- Scale plate of a hand-held hardness tester: 100 points in one full turn, each readable at arm's length.
- All radii are from the pointer's axis. The black pointer reaches 25.5 mm and passes 0.8 mm in front of the plate. Its hub's 1.6 mm pipe goes through the middle.
- The plate lies in a rotating bezel with a 58 mm bore, behind a flange with a 53.6 mm bore. A trim ring hides everything beyond 26.5 mm.
- It must turn with the bezel, within a tenth of a point. For this the bezel has a round-ended keyway, 2 mm wide, centred at 28.7 mm at the top.
- A spring ring presses on the rim from behind with about 2 N.
- Markings must not wear off or fade; 8,000 a year.

Engraved and filled markings outlast print, so the plate needs depth. I take 0.6 mm aluminium and cut the marks 0.3 mm deep, which leaves half the thickness. The sheet is laser-cut, so it needs no die, and is painted white with black in the marks.

The disc is 57.9 mm across. It drops freely into the bezel and lies 2.15 mm under the flange all round. A round tab of 0.95 mm radius fits the keyway. Both are measured over the paint, and both have 0.05 mm each side. The disc can shift one way in the bore while the tab shifts the other, so the two gaps add up: 0.1 mm at 28.7 mm radius is 0.2°, or 0.06 of a point, which is within the tenth. A disc of 57.7 mm with a tab of 0.9 mm radius would have 0.15 and 0.1 mm each side. Together that is 0.25 mm, which is 0.5°, or 0.14 of a point, and misses the tenth.

The ticks end at 26.4 mm radius, just inside the trim ring, where they stand 1.66 mm apart. They are 0.3 mm wide and alternate, 3.1 and 1.5 mm long, so the eye can count in twos. A triangle marks each ten. But the triangles are all alike, and alone they wouldn't tell 30 from 70. So the figures 0 to 90 stand upright at the tens, 3 mm high and centred at 18 mm radius, with 0 at the tab and rising clockwise. They are engraved like the ticks, in strokes of the same 0.3 mm width. The 3 mm centre hole clears the pointer's pipe by 0.7 mm all round.

The model, in build123d:

```python
"""Dial."""

from math import cos, radians, sin
from build123d import *

DIAL_PLAY = 0.05  # each side, at the rim and at the tab
DIAL_D = 57.9  # over the paint, as is the tab
KEY_D, KEY_R, KEY_ANGLE = 2, 28.7, 90
DIAL_T = 0.6
DIAL_HOLE = 3
POINTS, TICK_OUTER_R, TICK_INNER_RADII = 100, 26.4, (23.3, 24.9)
TICK_W, TICK_DEPTH = 0.3, 0.3
MARKS, MARK_R, MARK_SIDE = 10, 21.7, 1.5
FIGURE_R, FIGURE_STEP, FIGURE_GRID = 18, 2.1, 0.45
# The digits 0 to 9, each drawn through points xy of a grid 3 wide and 6 high
DIGITS = ["01 05 16 26 35 31 20 10 01", "04 26 20", "05 16 26 35 34 00 30", "05 16 26 35 34 23 32 31 20 10 01", "20 26 02 32",
          "36 06 03 23 32 31 20 10 01", "35 26 16 05 01 10 20 31 32 23 03", "06 36 10",
          "13 04 05 16 26 35 34 23 13 02 01 10 20 31 32 23", "01 10 20 31 35 26 16 05 04 13 33"]


def polar(r, angle):
    return (r * cos(radians(angle)), r * sin(radians(angle)))


def strokes(number):
    """The two ends of each stroke of a number, measured from its middle."""
    digits = str(number)
    for place, digit in enumerate(digits):
        shift = (place - (len(digits) - 1) / 2) * FIGURE_STEP
        points = [Vector(shift + (int(x) - 1.5) * FIGURE_GRID, (int(y) - 3) * FIGURE_GRID) for x, y in DIGITS[int(digit)].split()]
        yield from zip(points, points[1:])


with BuildPart() as dial:
    with BuildSketch():
        Circle(DIAL_D / 2)
        with Locations(polar(KEY_R, KEY_ANGLE)):
            Circle(KEY_D / 2 - DIAL_PLAY)
    extrude(amount=DIAL_T)
    with BuildSketch(Plane.XY.offset(DIAL_T)):
        for i, inner_r in enumerate(TICK_INNER_RADII):
            with PolarLocations((inner_r + TICK_OUTER_R) / 2, POINTS // 2, 90 + i * 360 / POINTS):
                Rectangle(TICK_OUTER_R - inner_r, TICK_W)
        with PolarLocations(MARK_R, MARKS, 90):
            RegularPolygon(MARK_SIDE / 3**0.5, 3)
    with BuildSketch(Plane.XY.offset(DIAL_T)):
        for i in range(MARKS):  # clockwise from the tab
            middle = Vector(polar(FIGURE_R, KEY_ANGLE - i * 360 / MARKS))
            for start, end in strokes(i * POINTS // MARKS):
                with Locations(Plane(middle + (start + end) * 0.5, x_dir=end - start, z_dir=(0, 0, 1))):
                    Rectangle((end - start).length + TICK_W / 2, TICK_W)  # runs on a little, to close the corners
    extrude(amount=-TICK_DEPTH, mode=Mode.SUBTRACT)
    Hole(DIAL_HOLE / 2)

result = dial.part
```
